A round delivery robot has a glowing ring between its skirt and its body covers. We need the part behind that ring, 2,000 a year.

Datum: robot axis and top of the steel deck, mm.

- Deck: M3 threads on radius 219, at 15, 75, 135, 195, 245 and 315 degrees.
- LED strip, 10 wide and 1.5 thick, stuck on facing outward, from 9 to 19 high, at least 10 behind the ring.
- Light ring: its top edge, radius 240 to 243, is bonded on at height 26.
- Body covers: they stand at height 29, with an inner radius of 239 there and 238 at height 35. They must not be pushed inward by a guest's 40 N.
- A lidar reaches out to radius 220, from height 6 up.
- One cover has a gate stub at radius 240, at the rear.
- Indoors, with splashes.

The strip, the ring and the covers all need round seats about one axis, so a single ABS moulding provides them, and at 2,000 a year it carries its tool. It is pulled straight up, with one degree of draft on the wall.

A 2.5 mm foot lies on the deck and passes under the lidar. From it a wall rises at about 228.5 mm radius; its outer face takes the LED strip some 12 mm behind the ring, so that the light can spread. A 3 mm web at the top takes the light ring's bond below and the covers above. A lip 6 mm high stands about 0.6 mm inside the covers at its top and stops them from being pushed in.

Moulded rings vary in size. Shrinkage that is 0.3 % off moves a hole at 219 mm radius by 0.66 mm. The holes are therefore 4.5 mm for M3 screws on washers, which leaves 0.75 mm each way. A shallow pocket clears the gate stub.

The part in CadQuery (millimetres):

```python
"""Collar. z = 0 is the floor, and the top of the deck lies at z = 192. The rear is +y, at 90 degrees."""

import math
import cadquery as cq

WALL = 3
DRAFT = 1
ROOT_R = WALL / 2  # in the inside corners between moulded walls
SEAM = 0.5  # gap between two covers
SHELL_FOOT = 221
RING_Z, RING_R = (193.5, 218), (247, 243)
COLLAR_T, COLLAR_BORE, COLLAR_WALL_R, COLLAR_LIP = 2.5, 213, 226, (235.8, 237.4, 227)
COLLAR_SCREW_R, COLLAR_SCREW_ANGLES = 219, (15, 75, 135, 195, 245, 315)
STUB_POCKET, STUB_POCKET_Y = (18, 3.2, 0.6), 240.2  # in the collar, for the stub of the rear shell's gate
COLLAR_HOLE = 4.5  # M3 screws on washers: the play takes up the scatter of the moulding's shrinkage
PLATE_T = 3
DECK_Z = 189
DECK_TOP = DECK_Z + PLATE_T


def polar(radius, angle):
    return radius * math.cos(math.radians(angle)), radius * math.sin(math.radians(angle))


def collar_wall(z):
    """Radius of the collar's outer face, which carries the LED strip."""
    return COLLAR_WALL_R + COLLAR_T + (z - DECK_TOP) * math.tan(math.radians(DRAFT))


def make_collar():
    web, (lip_in, lip_out, lip_top) = RING_Z[1], COLLAR_LIP
    points = [
        (COLLAR_BORE, DECK_TOP), (collar_wall(DECK_TOP), DECK_TOP), (collar_wall(web), web), (RING_R[1], web), (RING_R[1] - SEAM, SHELL_FOOT),
        (lip_out + 0.2, SHELL_FOOT), (lip_out, lip_top), (lip_in, lip_top), (lip_in - 0.2, SHELL_FOOT),
        (collar_wall(SHELL_FOOT) - COLLAR_T, SHELL_FOOT), (COLLAR_WALL_R, DECK_TOP + COLLAR_T), (COLLAR_BORE, DECK_TOP + COLLAR_T)]
    section = cq.Sketch().polygon(points + points[:1])
    inside, outside = [(COLLAR_WALL_R, DECK_TOP + COLLAR_T), (collar_wall(web), web)], [(collar_wall(DECK_TOP), DECK_TOP), (COLLAR_WALL_R, SHELL_FOOT)]
    for spots, radius in ((inside, ROOT_R), (outside, ROOT_R + COLLAR_T), ([(lip_in, SHELL_FOOT), (lip_out, SHELL_FOOT)], ROOT_R / 2)):
        first, second = [cq.selectors.NearestToPointSelector((x, y, 0)) for x, y in spots]
        section = section.reset().vertices(first + second).fillet(radius)
    section.reset()

    collar = cq.Workplane("XZ").placeSketch(section).revolve(360, (0, 0, 0), (0, 1, 0))
    holes = (
        cq.Workplane("XY", origin=(0, 0, DECK_TOP + COLLAR_T))
        .pushPoints([polar(COLLAR_SCREW_R, a) for a in COLLAR_SCREW_ANGLES])
        .circle(COLLAR_HOLE / 2)
        .extrude(-COLLAR_T)
    )
    pocket = (
        cq.Workplane("XY", origin=(0, STUB_POCKET_Y, SHELL_FOOT))
        .slot2D(*STUB_POCKET[:2])
        .extrude(-STUB_POCKET[2])
    )
    return collar.cut(holes).cut(pocket)


result = make_collar()
```
